- What it does: carries the user's thumb movement to a slide switch on a hand-held transmitter. Each unit has two, so 100,000 a year.
- Datum: the rear face of the front panel, at the centre of the opening.
- Panel opening: 6.7 mm wide and 6.8 mm high, with 1.3 mm corner radii. The panel's outer surface is 1.7 mm in front.
- Switch lever: 1.5 mm square, with its tip 0.4 mm behind the datum and the switch's body 3.4 mm behind. It travels 1 mm up and 1 mm down, and has its own detent and end stops.
- Space behind the panel: 5.8 mm up and down from the centre, 3.9 mm to either side.
- The cap goes onto the lever before the panel is fitted. It must not rattle or fall out, and the opening must never show a gap into the housing.
- It should be easy to move with a fingertip, in the dark.

A flange behind the panel does two jobs: it keeps the cap in and closes the opening. It measures 7.1 x 9.4 mm. With the lever 1 mm off centre, it still overlaps the opening's end by 0.3 mm. It runs 0.3 mm behind the panel, so it doesn't rub.

The thumb pad is 6.1 x 4.2 mm. In a 6.8 mm opening that leaves 2.6 mm, so the switch's own stops end the travel with 0.3 mm to spare. The pad stays just below the panel's surface, and a cross rib 4.9 mm long rises about 0.6 mm above it for the fingertip.

A square socket fits loosely over the lever, and a small crush rib on each wall bites by 0.1 mm. That takes out rattle without needing a precise hole.

I mould it in ABS with a straight pull, parted at the flange's face and gated on the flange's long side, which the panel hides. The gate's stub is trimmed to 0.2 mm at most: the space leaves 0.35 mm there, but only 0.1 mm at the flange's ends when the lever is at a stop.

The model, in CadQuery:

```python
"""Slider cap. Its origin lies in the flange's face."""

import cadquery as cq

GAP = 0.1
PANEL_BACK = 11.9
SLIDER_TRAVEL = 2
OPENING = (6.7, 6.8, 1.3)
SLIDER_PAD, SLIDER_RIB = (6.1, 4.2, 1.1), (4.9, 1.6)
CAP_PLAY = 0.3
CRUSH, CRUSH_R, CRUSH_L = 0.1, 0.25, 1.4  # ribs that grip the switch's lever
BOARD_BACK, BOARD_T = 4, 1
BOARD_FRONT = BOARD_BACK + BOARD_T
SWITCH, SWITCH_LEVER = (8.5, 3.7, 3.5), (1.5, 1.5, 3)


def rounded_rect(width, height, radius):
    return cq.Sketch().rect(width, height).vertices().fillet(radius)


def ribbed_socket(across, seat):
    """The hollow for the switch's square lever, which flattens a rib on each wall as it goes in."""
    top = cq.Workplane("XY", origin=(0, 0, seat))
    ribs = top.polarArray(across / 2 - CRUSH + CRUSH_R, 0, 360, 4).circle(CRUSH_R).extrude(-CRUSH_L)
    return top.rect(across + 2 * GAP, across + 2 * GAP).extrude(-3).cut(ribs)


flange = (
    cq.Workplane("XY")
    .placeSketch(rounded_rect(OPENING[0] + 0.4, OPENING[1] + SLIDER_TRAVEL + 0.6, 1))
    .extrude(-1.1)
)
pad = cq.Workplane("XY").placeSketch(rounded_rect(*SLIDER_PAD)).extrude(1.7)
rib = cq.Workplane("XY", origin=(0, 0, 1.7)).slot2D(*SLIDER_RIB).extrude(0.9, taper=5)
stem = (
    cq.Workplane("XY", origin=(0, 0, -1.1))
    .placeSketch(rounded_rect(3.8, 3.8, 0.6))
    .extrude(-1.6, taper=1)
)

cap = (
    flange.union(pad)
    .faces(">Z").edges().fillet(0.3)
    .union(rib)
    .faces(">Z").edges().fillet(0.45)
    .union(stem)
    .cut(ribbed_socket(SWITCH_LEVER[0], BOARD_FRONT + SWITCH[2] + SWITCH_LEVER[2] - PANEL_BACK + CAP_PLAY))
)

result = cap
```
